- Two of these hold the ends of a compass's sighting wire in its cast zinc lid: 400,000 a year.
- The wire is brass, Ø0.3, pulled to 6 N. It must stay taut for the life of the compass.
- Datum: the lid's outer face. The hole is Ø1.6, widening to Ø2.2 at that face over the last 0.5 mm.
- On the inside there is a flat seat 1.6 from the datum, in a round recess at least Ø2.8 and 0.8 deep.
- The wire runs across the lid with its centre 2.15 from the datum, then turns and passes out through the anchor.
- Nothing may stand out of the lid's outer face.
- Rain; −30 to +50 °C.

The wire needs a joint that cannot slip, and solder gives one if the anchor takes it. So this is a small eyelet, cold headed in brass and tinned.

The head is Ø2.6 × 0.4 and sits on the seat, inside the recess. Its top is 2.0 from the outer face, so a 0.3 wire lying on it has its centre at 2.15 as asked. The shank is Ø1.5 in the 1.6 hole. Its tail is staked out to Ø2.2 to fill the countersink, and ends flush.

The bore is 0.4, which leaves solder room round the wire. Its inner mouth is chamfered 0.15, so that the wire does not turn over a sharp edge. Over the 2 mm bore the solder sees 6 / (π × 0.3 × 2) ≈ 3 MPa at most, since the bend over the head carries part of the pull.

CAD program (CadQuery, mm):

```python
"""Anchor."""

import cadquery as cq

ANCHOR_Z = 1.6
ANCHOR_HEAD_D = 2.6
ANCHOR_HEAD_H = 0.4
ANCHOR_D, ANCHOR_BORE, FLARE_D, FLARE_H = 1.5, 0.4, 2.2, 0.5

top, bore = ANCHOR_Z + ANCHOR_HEAD_H, ANCHOR_BORE / 2

result = (
    cq.Workplane("XZ")
    .polyline([
        (bore, 0),
        (FLARE_D / 2, 0),
        (ANCHOR_D / 2 + 0.05, FLARE_H),
        (ANCHOR_D / 2, FLARE_H),
        (ANCHOR_D / 2, ANCHOR_Z),
        (ANCHOR_HEAD_D / 2, ANCHOR_Z),
        (ANCHOR_HEAD_D / 2, top - 0.15),
        (ANCHOR_HEAD_D / 2 - 0.15, top),
        (bore + 0.15, top),
        (bore, top - 0.15),
    ])
    .close()
    .revolve(360, (0, 0, 0), (0, 1, 0))
)
```
